It carries the lift motor of a glue head and is the floor of the motor's housing. Datum: top of the slide base, mid-width, 2 mm ahead of its back; +y to the rear.

- Base: M4 threads at (-37, -4) and (-17, -4); 3 mm dowels at (-27, -4) and (23, -1).
- Lift screw's axis: (14, -21.5). NEMA 23 motor above, 1.2 kg, 1.2 N m.
- Underneath: buffer stud M4 at (-28, -43); sensor, M3, at (35.8, -33.5) and (35.8, -14.5).
- On top: terminal block, M4 from below, at (-32, 84) and (-4, 84); housing wall, M3, at (±28, 111). Leads come up near (30, 40).
- Covers: inner faces at x ±43 and y -50.8, rear one at 146.8. M3 screws 5 mm up: sides at y 20, 60, 112 and 134, front at x ±19.

200 a year.

Motor and screw must share an axis, and everything else hangs on the same plate, so I mill it from aluminium plate, 86 x 194.8 x 10 mm.

A 38.2 mm bore takes the motor's 38.1 mm pilot and lets its shaft through. Two 3.05 mm holes slip over the dowels, so the motor comes back to the screw's axis after service. The two base screws only clamp; their heads are sunk 4 mm, below the motor.

The 10 mm thickness comes from the edges: the covers' M3 threads lie in its middle with 3.5 mm of metal on either side. It also gives the motor's M4 screws 7 mm of thread.

Sides and front meet the covers' inner faces. The rear edge stops 2.8 mm short of the cover there. A slot of 26 x 14 mm lets the leads through. The edge threads are made in a jig after milling.

The model, in CadQuery:

```python
"""Z motor plate. Carries the motor, which two dowels line up with the screw, and is the floor of the housing."""

import cadquery as cq


def pm(half, middle=0):
    """The two values that lie half to each side of middle."""
    return (middle - half, middle + half)


def grid(first, second):
    return [(a, b) for a in first for b in second]


SHEET = 1.2
CLEAR = {3: 3.4, 4: 4.5, 5: 5.5, 6: 6.6, 8: 9}
COUNTERBORE = {3: 6, 4: 8, 5: 10, 6: 11}
LEAD_IN = 0.5
MOTOR_BOLTS = 47.14
MOTOR_SEAT = 38.2
DOWEL_PLAY = 0.05
JUNCTION_SCREWS = grid(pm(14), [0])
SENSOR_SCREWS = grid([0], pm(9.5))
Z_HALF = 43
Z_FRONT = -52
Z_BASE_Z = (-130, 96)
Z_END_SCREWS = grid((-37, -17), [-4])
Z_DOWELS = [(-27, -4), (23, -1)]
MOTOR_PLATE_T = 10
SCREW_AT = (14, -21.5)
Z_BUMPER = (-28, -43)
Z_SENSOR = (35.8, -24)
HEAD_JUNCTION = (-18, 84)
BOX_Y = 148
Z_PLATE_SCREWS = grid((20, 60), [101])
BOX_SCREWS = grid((112, 134), [101])
Z_FRONT_SCREWS = grid(pm(19), [101])
Z_WALL_SCREWS = grid(pm(28), [111])


def shifted(points, by):
    return [(a + by[0], b + by[1]) for a, b in points]


MOTOR_HOLES = grid(pm(MOTOR_BOLTS / 2), pm(MOTOR_BOLTS / 2))
Z_INSIDE = Z_FRONT + SHEET

down = (0, -Z_BASE_Z[1])

plate = (
    cq.Workplane("XY", origin=(0, Z_INSIDE, 0))
    .box(2 * Z_HALF, BOX_Y - 4 - Z_INSIDE, MOTOR_PLATE_T, centered=(True, False, False))
    .faces(">Z")
    .workplane(origin=(0, 0, 0))
    # A bore with a lead-in.
    .pushPoints([SCREW_AT])
    .cskHole(MOTOR_SEAT, MOTOR_SEAT + 2 * LEAD_IN, 90)
    .pushPoints([*shifted(MOTOR_HOLES, SCREW_AT), Z_BUMPER])
    .hole(4)
    .pushPoints(shifted(SENSOR_SCREWS, Z_SENSOR) + Z_WALL_SCREWS)
    .hole(3)
    .pushPoints(Z_DOWELS)
    .hole(3 + DOWEL_PLAY)
    .pushPoints(Z_END_SCREWS)
    .cboreHole(CLEAR[4], COUNTERBORE[4], 4)
    .pushPoints(shifted(JUNCTION_SCREWS, HEAD_JUNCTION))
    .hole(CLEAR[4])
    .pushPoints([(30, 40)])
    .slot2D(26, 14, 90)
    .cutThruAll()
)

side_holes = (
    cq.Workplane("YZ", origin=(Z_HALF, 0, 0))
    .pushPoints(shifted(Z_PLATE_SCREWS + BOX_SCREWS, down))
    .circle(3 / 2)
    .extrude(-7)
)
front_holes = (
    cq.Workplane("XZ", origin=(0, Z_INSIDE, 0))
    .pushPoints(shifted(Z_FRONT_SCREWS, down))
    .circle(3 / 2)
    .extrude(-7)
)

result = plate.cut(side_holes).cut(side_holes.mirror("YZ")).cut(front_holes)
```
